A robot's head nods on one servo and turns on another. This bracket stands on the turning servo's horn and holds the nodding servo. Heights are from the horn's face, on the turning axis.

- Horn: 21 mm across, with eight M2 threads on a 16 mm circle.
- The nodding axis is horizontal, 44.5 mm up. Its servo hangs tail down and ends at 5 mm.
- That servo is 30 mm thick between its mounting faces and 36 mm wide. On each face it has M2.5 threads 15 mm either side of the middle, at heights of 9 and 25.5 mm.
- On each face a gear cover, 20.4 mm wide and 3 mm high, runs from 12 mm upward.
- The head's fork sweeps a 13 mm radius about the nodding axis.
- Torque is up to 3.1 N m about either axis.

Quantity: five a year.

The tight spot is under the servo: its tail is 5 mm above the horn, and the M2 screw heads must fit there. A 2.5 mm base with 2 mm heads leaves 0.5 mm.

A folded U would need trial bends to fit the servo's faces closely. Five a year justify milling from solid 6061, in two set-ups, with the cheek holes drilled in a jig. The channel is 30.2 mm wide, 0.1 mm of play each side, with a chamfered mouth so that the servo slides in from above.

Both cheeks are 2.4 mm thick and end at 29.5 mm, 2 mm below the head's fork. A 22 mm slot from 11 mm up clears the gear covers and leaves two 7.5 mm prongs a side, with the upper screws in them. Nodding torque loads each of the four prongs with 3,100 / (2 x 30) = 52 N, which is little for that section.

The model, in build123d:

```python
"""Neck bracket. Stands on the pan horn and holds the tilt servo by its lands."""

from collections import namedtuple
from functools import cache
from math import cos, radians, sin
from build123d import *

TILT_Z = 286                  # neck tilt axis above the hip centre
CLEAR = {2: 2.2, 2.5: 2.7, 3: 3.4, 4: 4.5}
PILOT_PLAY = 0.3              # of a plate's centre hole on a horn or idler
Servo = namedtuple("Servo", "width nose tail land lug rows horn circle thread pilot proud")
LEG = Servo(40, 13, 52, 20, 17.3, (4, 26, 48), 28, 22, 2.5, 12, 2)       # MX-106 faces
NECK = Servo(36, 11.5, 39.5, 15, 15, (19, 35.5), 21, 16, 2, 9, 0)        # MX-28 faces
HORN_FACE = 6.5
CHEEK = 2.4
FRAME_PLAY, FRAME_LEAD = 0.1, 0.6      # each side of a servo, and the chamfer at the mouth
DECK_Z = 235
PAN_Z = DECK_Z + HORN_FACE             # the pan horn's face
BRACKET_BASE = 2.5            # the heads of its screws clear the tilt servo's tail
LOW = (Align.CENTER, Align.CENTER, Align.MIN)


def turned(point, angle):
    """A point of a sketch, turned about the origin."""
    a = radians(angle)
    return point[0] * cos(a) - point[1] * sin(a), point[0] * sin(a) + point[1] * cos(a)


def horn_bolts(servo, count=4):
    """Every other one of the horn's eight holes takes a screw."""
    return [turned((servo.circle / 2, 0), 45 + 360 * k / count) for k in range(count)]


def case_bolts(servo, rows=None):
    return [(x, -y) for y in rows or servo.rows[-2:] for x in (-servo.lug, servo.lug)]


@cache
def horn_holes(servo, count=4):
    with BuildSketch() as holes:
        Circle((servo.pilot + PILOT_PLAY) / 2)
        with Locations(*horn_bolts(servo, count)):
            Circle(CLEAR[servo.thread] / 2)
    return holes.sketch


def lead_in(half, level, out):
    """Chamfers the mouth of a channel that runs along Y and opens at z = level, upward or with out = -1 downward."""
    with BuildPart() as wedge:
        with BuildSketch(Plane.XZ):
            root = level - out * FRAME_LEAD
            Polygon(*[(-half - FRAME_LEAD, level), (-half, root), (half, root), (half + FRAME_LEAD, level)][::out], align=None)
        extrude(amount=2 * LEG.tail, both=True)
    return wedge.part


BRACKET_AXIS = TILT_Z - PAN_Z
BRACKET = (2 * (NECK.land + FRAME_PLAY + CHEEK), NECK.width + 1, BRACKET_AXIS - NECK.rows[0] + 4)
BRACKET_SLOT, BRACKET_SLOT_Z = 22, BRACKET_AXIS - NECK.tail + 6         # room for the gear covers
BRACKET_BOLTS = [(x, BRACKET_AXIS + y) for x, y in case_bolts(NECK)]

with BuildPart() as part:
    Box(*BRACKET, align=LOW)
    with Locations((0, 0, BRACKET_BASE)):
        Box(BRACKET[0] - 2 * CHEEK, 2 * BRACKET[1], BRACKET[2], align=LOW, mode=Mode.SUBTRACT)
    add(lead_in(BRACKET[0] / 2 - CHEEK, BRACKET[2], 1), mode=Mode.SUBTRACT)
    with Locations((0, 0, BRACKET_SLOT_Z)):
        Box(2 * BRACKET[0], BRACKET_SLOT, BRACKET[2], align=LOW, mode=Mode.SUBTRACT)
    extrude(horn_holes(NECK), amount=BRACKET_BASE, mode=Mode.SUBTRACT)
    with BuildSketch(Plane.YZ):
        with Locations(*BRACKET_BOLTS):
            Circle(CLEAR[2.5] / 2)
    extrude(amount=NECK.width, both=True, mode=Mode.SUBTRACT)

result = part.part
```
